In a robot's head, a moulded PVC hood and a flat face module meet on a rail along each side. This is the right-hand rail. Depths are from the face module's back, heights from the upper screw, distances from the middle plane.

- Two M4 screws at 80 mm, the second 101 mm below the first. They come from behind and pull the module towards a head plate 32 mm deep.
- Round each screw the module has a threaded peg, 7.1 mm thick and 13 mm long.
- A display on the module's back, 6 mm thick, reaches out to 72 mm along the whole rail.
- The hood's wall curves in beside the rail at about 100 mm and strays by 0.8 mm. The hood is to be held by the rail.
- A loudspeaker, 48 mm long, hangs under the rail with its top 12 mm deep and its middle 44 mm up.
- A push on the face puts about 130 N on the lower screw point.
- Ten a year, indoors.

One piece must join a flat module, a curved wall that strays, and a plate 32 mm behind. At ten a year it is printed, in PETG, lying on the face that carries the module, so that this face comes out flat.

The rail is 206 mm long. A flange 8.5 mm thick reaches out to the hood and is cut 1.2 mm short of its wall. Adhesive fills this bed, so the wall's 0.8 mm doesn't move the face. The inner part is 12 mm thick and gives the loudspeaker its seat.

Two bosses, 13 mm across, stand on the head plate, so the screws clamp the bosses and don't bend the rail. Their mouths are 7.6 mm wide and 14 mm deep, with a lead-in for the pegs. Round them 87 mm² remain, and 130 N gives 1.5 MPa. The screws press harder. At the 3 N m that M4 takes in steel, each would pull with about 3.7 kN, and 43 MPa is about PETG's yield. So they are tightened to 0.5 N m: about 620 N, or 7 MPa. Two countersunk 3.4 mm holes between the bosses stay empty.

The model, in CadQuery:

```python
"""Right head rail, at negative x. The face module's back is at z = -8 (BEZEL_Z) and the upper screw at y = -132; y points up the face and z out of it."""

import math
import cadquery as cq

WALL = 4
BED = 1.2  # adhesive under what a jig places on the free inside of a moulding, whose wall strays by 0.8
SKIN_ROWS = (
    (-289, -240, 292, -240, 263, 274, 48, 116, 30, 22),
    (-287, -110, 285, -110, 263, 268, 48, 136, 30, 22),
    (-285, 20, 278, 20, 263, 262, 48, 156, 30, 22),
    (-285, 150, 268, 150, 263, 256, 48, 176, 30, 20),
    (-282, 280, 240, 280, 263, 246, 50, 186, 28, 18),
    (-270, 390, 198, 390, 264, 231, 52, 182, 25, 14),
    (-251, 500, 146, 500, 264, 209, 53, 174, 23, 12),
    (-224, 620, 84, 620, 265, 187, 54, 160, 24, 10),
    (-191, 740, 53, 740, 267, 169, 55, 156, 28, 8),
    (-148, 850, 58, 850, 268, 158, 56, 164, 32, 8),
    (-112, 935, 73, 935, 270, 154, 56, 174, 34, 8),
    (-83, 995, 87, 995, 262, 136, 56, 184, 33, 6),
    (-56, 1045, 99, 1045, 176, 86, 62, 195, 20, 3),
    (-23, 1095, 113, 1095, 90, 52, 70, 200, 8, 1),
    (19, 1155, 138, 1155, 59, 51, 70, 200, 2, 1),
    (57, 1215, 170, 1220, 57, 56, 70, 200, 1, 1),
    (86, 1266, 216, 1298, 62, 62, 70, 200, 1, 1),
    (94, 1304, 243, 1385, 68, 66, 70, 200, 0, 0),
    (93, 1324, 222, 1468, 83, 77, 70, 120, 0, 0),
    (85, 1331, 156, 1506, 96, 90, 70, 88, 0, 0),
    (68, 1327, 63, 1492, 103, 101, 70, 66, 0, 0),
    (42, 1314, 15, 1452, 107, 107, 70, 38, 0, 0),
    (12, 1286, -15, 1404, 107, 107, 70, 30, 0, 0),
    (-26, 1248, -55, 1340, 107, 107, 60, 30, 0, 0),
    (-63, 1196, -105, 1260, 107, 107, 50, 26, 0, 0),
    (-92, 1167, -135, 1212, 101, 101, 48, 28, 0, 0),
    (-110, 1147, -156, 1174, 71, 71, 48, 48, 0, 0),
)
BILL_TIP = (-136, 1155)
SECTION_SPANS = 12  # from the middle of the breast to the middle of the back
COUNTERSINK = {3: 7.4, 4: 9.8}
FACE = cq.Plane(origin=(0, 15, 1452), xDir=(1, 0, 0), normal=(0, -8, 5))  # leans back 32
GLASS_TOP = -3
GLASS_T = 2
BEZEL_T = 3
BEZEL_Z = GLASS_TOP - GLASS_T - BEZEL_T
RAIL_X, RAIL_SCREW_YS, RAIL_ENDS, RAIL_EDGE, RAIL_FLANGE, BEZEL_PEG = 80, (-132, -233), (-50, -256), 99, 8.5, 16
HEAD_PLATE_Z = -40
HEAD_BOSS_D = 13
KEY_Y = -185
KEY_HOLDER, KEY_SCREWS, RAIL_BEAM = (16, 26), 16, 12
KEY_SWITCH_X = 88
CLEARANCE = {3: 3.4, 4: 4.5, 5: 5.5, 6: 6.6}
STANDOFF_D = {3: 4.2, 4: 7.1}


def half_section(yf, zf, yb, zb, wf, wb, rf, rb, cf, cb):
    """Control points of half a section: crowned breast, corner, flank, corner, crowned back."""
    depth = math.hypot(yb - yf, zb - zf)
    flank = depth - cf - cb
    front = min(rf, 0.46 * flank)
    ends = []
    for w, other, r, b, crown in ((wf, wb, rf, front, cf), (wb, wf, rb, min(rb, 0.92 * flank - front), cb)):
        a = min(r, 0.9 * w)
        ends.append([(x, crown * (x / w) ** 2 / depth) for x in (0, (w - a) / 2, w - a, w - 0.57 * a)]
                    + [(w + (other - w) * d / flank, (crown + d) / depth) for d in (0.57 * b, b)])
    ahead, behind = ends[0], [(x, 1 - f) for x, f in ends[1][::-1]]
    middle = [(p + q) / 2 for p, q in zip(ahead[-1], behind[0])]
    return [(x, yf + (yb - yf) * f, zf + (zb - zf) * f) for x, f in (*ahead, middle, *behind)]


def skin_net():
    net = [half_section(*row) for row in SKIN_ROWS]
    tip = [(0.55 * x, *BILL_TIP) for x, _, _ in net[-1]]
    net += [tip, [tuple(2 * t - p for t, p in zip(*pair)) for pair in zip(tip, net[-1])]]
    return [[(-row[1][0], *row[1][1:]), *row, (-row[-2][0], *row[-2][1:])] for row in net]


SKIN_NET = skin_net()


def weights(at, count):
    """First control point, weights and their slopes of a uniform cubic B-spline."""
    first = min(int(at), count - 4)
    t = at - first
    return (first, ((1 - t) ** 3 / 6, t ** 3 / 2 - t * t + 2 / 3, (t + t * t - t ** 3) / 2 + 1 / 6, t ** 3 / 6),
            (-(1 - t) ** 2 / 2, 1.5 * t * t - 2 * t, t + 0.5 - 1.5 * t * t, t * t / 2))


def skin_point(along, around, depth):
    net = SKIN_NET
    (i, ws, ds), (j, wt, dt) = weights(along, len(net)), weights(around, len(net[0]))
    point, up, across = (
        cq.Vector(*(sum(a * b * net[i + m][j + n][c] for m, a in enumerate(u) for n, b in enumerate(v)) for c in range(3)))
        for u, v in ((ws, wt), (ds, wt), (ws, dt)))
    return point - across.cross(up).normalized() * depth


def skin_curve(along, depth, flat=False):
    """The left half of a section, at that depth under the skin."""
    steps = [k / 2 for k in range(2 * SECTION_SPANS + 1)]
    points = [skin_point(along, t, depth) for t in steps]
    if flat:
        normal = (points[-1] - points[0]).cross(cq.Vector(1, 0, 0)).normalized()
        points = [p - normal * normal.dot(p - points[0]) for p in points]
    ends = [cq.Vector(way * 100 * skin_point(along, t, depth).x, 0, 0) for way, t in ((1, 0.01), (-1, SECTION_SPANS - 0.01))]
    return cq.Edge.makeSpline(points, tangents=ends, parameters=steps, scale=False)


def hull(depth):
    """The whole swan as one solid, at that depth under the skin."""
    last = len(SKIN_ROWS) - 1
    stations = [k / 3 for k in range(3 * last)] + [last - 0.22]
    curves = [skin_curve(s, depth, s in (stations[0], stations[-1])) for s in stations]
    return cq.Solid.makeLoft([cq.Wire.assembleEdges([curve, curve.mirror("YZ")]) for curve in curves])


def head_hull(depth):
    return FACE.toLocalCoords(hull(depth))


def make_left_head_rail():
    """Bedded along the hood's wall: the bezel lies on it, and its bosses stand on the head plate."""
    inside, length = RAIL_X - HEAD_BOSS_D / 2 - 0.5, RAIL_ENDS[0] - RAIL_ENDS[1]
    boss_height = BEZEL_Z - HEAD_PLATE_Z
    rail = (
        cq.Workplane("XZ", origin=(0, RAIL_ENDS[0], BEZEL_Z))
        .polyline([
            (inside, 0),
            (RAIL_EDGE, 0),
            (RAIL_EDGE, -RAIL_FLANGE),
            (KEY_SWITCH_X, -RAIL_FLANGE),
            (KEY_SWITCH_X, -RAIL_BEAM),
            (inside, -RAIL_BEAM),
        ])
        .close()
        .extrude(length)
        .intersect(head_hull(WALL + BED))
    )

    # key holder screws
    rail = (
        rail.copyWorkplane(cq.Workplane("XY", origin=(KEY_SWITCH_X - KEY_HOLDER[0] / 2, KEY_Y, BEZEL_Z)))
        .rarray(1, KEY_SCREWS, 1, 2)
        .cskHole(CLEARANCE[3], COUNTERSINK[3], 90)
    )

    # bosses, bored for the bezel's pegs and the screws
    bosses = (
        cq.Workplane("XY", origin=(0, 0, BEZEL_Z))
        .pushPoints([(RAIL_X, y) for y in RAIL_SCREW_YS])
        .circle(HEAD_BOSS_D / 2)
        .extrude(-boss_height)
    )
    rail = rail.union(bosses)
    screw_r, peg_r, peg_depth = CLEARANCE[4] / 2, STANDOFF_D[4] / 2 + 0.25, BEZEL_PEG - BEZEL_T + 1
    bore = (
        cq.Workplane("XZ")
        .polyline([
            (0, 0),
            (STANDOFF_D[4] / 2 + 1, 0),
            (peg_r, -0.75),
            (peg_r, -peg_depth),
            (screw_r, -peg_depth - 2),
            (screw_r, -boss_height),
            (0, -boss_height),
        ])
        .close()
        .revolve(360, (0, 0, 0), (0, 1, 0))
    )
    for y in RAIL_SCREW_YS:
        rail = rail.cut(bore.translate((RAIL_X, y, BEZEL_Z)))
    return rail


result = make_left_head_rail().mirror("YZ")
```
